An oil gauge breathes through a 5 mm hole in the top of its brass cap. Cover that hole against dust and drips without stopping the air.

Measure from the cap's shoulder, a flat ring 17 mm across. Inside it stands a knurled spigot, 13 mm across and 2.5 mm high, with the hole in its middle. A slot, 2.5 mm wide and 1 mm deep, runs down the spigot's side and out across the shoulder; that is the air's only way out, so keep it open. The cover is pushed on once and stays on, in use up to 121 °C. There's 10 mm of height. We need 2,000 a year.

A plain cup will do. I turn it from free-cutting brass, like the cap under it, so both grow alike with heat and the press fit keeps its grip. At this number a drawing die for a thin cup isn't worth making.

The bore is 13 mm, for the spigot's knurl to bite into, and 3.5 mm deep. With the rim down on the shoulder, 1 mm stays free above the spigot. Air leaving the 5 mm hole has 5 x 3.14 x 1 = 16 mm² there, far more than the slot gives it.

The outside is 17 mm, flush with the shoulder, so the rim is 2 mm wide and covers the slot from above. The roof is 1 mm thick and the whole 4.5 mm high. The top edge is rounded 0.5 mm, and a small chamfer at the mouth starts it on the spigot.

CAD program (OpenSCAD, mm):

```openscad
// Vent hood.

$fn = 96;

BREAK = 0.3;  // edge break and lead-in
CROWN_D = 17;
HOOD_H = 4.5;
HOOD_R = 0.5;
SPIGOT_D = 13;
SPIGOT_H = 2.5;
VENT_H = 1;

module hood() {
    crown_r = CROWN_D / 2;
    bore_r = SPIGOT_D / 2;
    bore_h = SPIGOT_H + VENT_H;
    c = BREAK / 2;

    rotate_extrude()
        polygon(concat(
            [
                [0, bore_h],
                [bore_r, bore_h],
                [bore_r, c],
                [bore_r + c, 0],
                [crown_r - c, 0],
                [crown_r, c]
            ],
            // rounded crown edge
            [for (a = [0 : 5 : 90])
                [crown_r - HOOD_R + HOOD_R * cos(a),
                 HOOD_H - HOOD_R + HOOD_R * sin(a)]],
            [[0, HOOD_H]]
        ));
}

hood();
```
